A metal clamp holds a thruster's upright tube on the polyethylene deck of a small boat. Something has to lie between clamp and deck and spread the load.

1. Datum: the tube's axis. The tube is 30 mm across.
2. Four M6 screws pass through on a square of 42 mm.
3. The clamp's foot reaches 30 mm from the axis to both sides and forward, and 36 mm aft.
4. The thruster tries to tip the clamp with up to 70 N m, in any direction.
5. The part must not corrode, nor start corrosion in the clamp. Salt water and spray.
6. Make 160 a year without special tools.

Tipping presses one edge of the foot down while the far screws pull. With the far pair 51 mm from that edge, the force is 70,000/51 = 1,370 N. On a 10 mm strip along the foot that is 2.3 MPa, which polyethylene would slowly creep under.

A flat plate of acetal, 6 mm thick, takes this easily, doesn't corrode and keeps the metal off the wet deck. It is laser-cut in one pass.

It measures 72 x 74 mm, so it stands out 6 mm round the foot on three sides and 2 mm aft, and the pressure fans out before it reaches the deck. The corners have 8 mm radii.

The middle hole is 30.6 mm, so the tube slides through freely and the clamp alone holds it. Four 6.6 mm holes clear the screws.

CAD program (build123d, mm):

```python
"""Clamp pad."""

from math import hypot
from build123d import *

SIDES = (-1, 1)  # port, starboard
CLEAR = {3: 3.4, 4: 4.5, 5: 5.5, 6: 6.6, 8: 9, 10: 11}  # ISO 273 medium
STEM_D = 30
CLAMP_PAD = 6
CLAMP_PITCH = 42
LUG_OUT = 36


def outline(points, radii=None):
    """A polygon with some of its corners rounded: radii is one radius, or {corner's number: radius}."""
    if sum(a[0] * b[1] - b[0] * a[1] for a, b in zip(points, [*points[1:], points[0]])) < 0:
        face = Face(Wire.make_polygon([(*p, 0) for p in points[::-1]]))
    else:
        face = Face(Wire.make_polygon([(*p, 0) for p in points]))
    radii = radii if isinstance(radii, dict) else dict.fromkeys(range(len(points)), radii) if radii else {}
    for k, r in radii.items():
        face = face.fillet_2d(r, [min(face.vertices(), key=lambda v: hypot(v.X - points[k][0], v.Y - points[k][1]))])
    return face


def strip(x0, x1, y0, y1, radii=None):
    return outline([(x0, y0), (x1, y0), (x1, y1), (x0, y1)], radii)


def pad(plane, face, t, holes=(), mode=Mode.ADD):
    """Extrudes the face from the plane, with round holes (x, y, diameter)."""
    for x, y, d in holes:
        face -= Face(Wire.make_circle(d / 2)).moved(Pos(x, y))
    extrude(plane * face, t, dir=plane.z_dir, mode=mode)


CLAMP_SCREWS = [(a * CLAMP_PITCH / 2, b * CLAMP_PITCH / 2) for a in SIDES for b in SIDES]

with BuildPart() as plate:
    pad(Plane.XY, strip(-LUG_OUT, LUG_OUT, -LUG_OUT - 2, LUG_OUT, 8), CLAMP_PAD, [(0, 0, STEM_D + 0.6), *[(x, y, CLEAR[6]) for x, y in CLAMP_SCREWS]])

result = plate.part
```
